A robot's electronics and battery stand in an open-topped tub of welded aluminium sheet. This part finishes the top so that a lid can seal it against rain. Datum: the middle plane and the outer face of the front wall, measured backward.

- It lies on the 3 mm end walls, whose outer faces are at 0 and 480, between side plates whose inner faces are 146 either side of the middle.
- A plate 248 wide, and a battery cradle that reaches back to 459.5, are lowered through it.
- The lid closes on a foam seal 14 wide and 3 thick, which must end up 2 thick. Its M4 screws go in from above.
- A cross-beam runs low over the lid from 124 to 284; no screwdriver gets in there.
- Two nose brackets, 16 wide, rest on it 104 either side of the middle. Each has one M4 screw from above, 9 in front of the front wall. The nose weighs about 1.2 kg.
- 150 a year.

One flat frame does the whole job: 3 mm aluminium 5052, laser cut, welded on the walls and coated with the tub. Four strips would put a weld across the seal at every corner.

The opening is 252 wide, which leaves the plate 2 mm a side, and runs from 21 to 460, just behind the cradle. The sides are 20 wide: 14 for the foam and 6 for the weld. At the ends the frame stands 2 mm over the walls.

Fourteen 7.1 mm holes take press-in M4 standoffs. They are 5 long in 3 mm sheet, so they stand 2 proud and stop the lid at the right squeeze. None lies under the cross-beam; the gap from 98 to 298 is left to the lid's stiffness.

Two ears, 20 wide and 15 long, reach forward under the brackets, each with a hole for an M4 clinch nut.

The model, in build123d:

```python
"""Tub rim. Welded on the tub's end walls, between the side plates; the nose's brackets lie on its ears.

The origin is in the middle plane, 128 behind the front wall's outer face, at the frame's underside; +y points backward.
"""

import functools
from build123d import *

CLINCH = {3: (4.2, 6.3, 1.5), 4: (5.4, 7.9, 2.0), 5: (6.4, 8.7, 2.0), 6: (8.7, 11.0, 4.0)}  # shank, body, height
STANDOFF_D = {3: 4.2, 4: 7.1}  # self-clinching standoffs
INNER_X = 146
TRAY_T = 3
FRONT_WALL = -128
REAR_WALL = 352
FOAM_WIDE = 14
RIM_REACH = 2
MOUTH_HALF, MOUTH_Y = 126, (-107, 332)
LID_ROW, LID_ENDS = MOUTH_HALF + FOAM_WIDE / 2, (MOUTH_Y[0] - FOAM_WIDE / 2, MOUTH_Y[1] + FOAM_WIDE / 2)
LID_SCREWS = [(x, y) for x in (-LID_ROW, LID_ROW) for y in (LID_ENDS[0], -30, 170, 255, LID_ENDS[1])] + [(x, y) for x in (-45, 45) for y in LID_ENDS]
BRACKET_X = 104
BRACKET_SCREW_Y = -137
RIM_EAR = (20, 15)
BRACKET_SCREWS = [(side * BRACKET_X, BRACKET_SCREW_Y) for side in (-1, 1)]
CUT = Mode.SUBTRACT
UP = (0, 0, 1)
DOWN = (0, 0, -1)


def facing(way, points):
    """Places whose z axis points that way: out of a hole, or from a screw's tip to its head."""
    return [Plane(origin=p, z_dir=way).location for p in points]


def rod(diameter, start, way, length):
    return Solid.make_cylinder(diameter / 2, length, Plane(origin=start, z_dir=way))


def outline(points, plane=Plane.XY):
    """A sketch through (x, y) points. A third number rounds that corner; a negative one chamfers it."""
    area = sum(a[0] * b[1] - a[1] * b[0] for a, b in zip(points, [*points[1:], points[0]]))
    with BuildSketch(plane) as drawn:
        Polygon(*[p[:2] for p in (points if area > 0 else points[::-1])], align=None)
        for x, y, size in (p for p in points if len(p) > 2 and p[2]):
            corner = drawn.vertices().sort_by_distance((x, y, 0))[0]
            fillet(corner, size) if size > 0 else chamfer(corner, -size)
    return drawn.sketch


def oblong(x0, x1, y0, y1, radius=0, plane=Plane.XY):
    return outline([(x0, y0, radius), (x1, y0, radius), (x1, y1, radius), (x0, y1, radius)], plane)


def both_sides(half):
    """An outline that is symmetric about x = 0, from its half."""
    return [*half, *[(-p[0], *p[1:]) for p in half[::-1]]]


@functools.cache
def plain_hole(diameter, depth):
    return rod(diameter, (0, 0, 0), DOWN, depth)


def holes(tool, way, points):
    """Cuts the tool at each point of the part that is being built."""
    add([place * tool for place in facing(way, points)], mode=CUT)


def mouth(grow=0):
    return oblong(-MOUTH_HALF - grow, MOUTH_HALF + grow, MOUTH_Y[0] - grow, MOUTH_Y[1] + grow, 3 + grow / 2)


def flat_frame(outer, inner, points, diameter, thickness):
    with BuildPart() as frame:
        with BuildSketch():
            add(outer)
            add(inner, mode=CUT)
            with Locations(*points):
                Circle(diameter / 2, mode=CUT)
        extrude(amount=thickness)
    return frame.part


front, (inner, outer) = FRONT_WALL - RIM_REACH, (BRACKET_X + side * RIM_EAR[0] / 2 for side in (-1, 1))
plan = [(inner, front, 1), (inner, front - RIM_EAR[1], 3), (outer, front - RIM_EAR[1], 3), (outer, front, 1), (INNER_X, front), (INNER_X, REAR_WALL + RIM_REACH)]
with BuildPart() as rim:
    add(flat_frame(outline(both_sides(plan)), mouth(), LID_SCREWS, STANDOFF_D[4], TRAY_T))
    holes(plain_hole(CLINCH[4][0], TRAY_T), UP, [(x, y, TRAY_T) for x, y in BRACKET_SCREWS])

result = rim.part
```
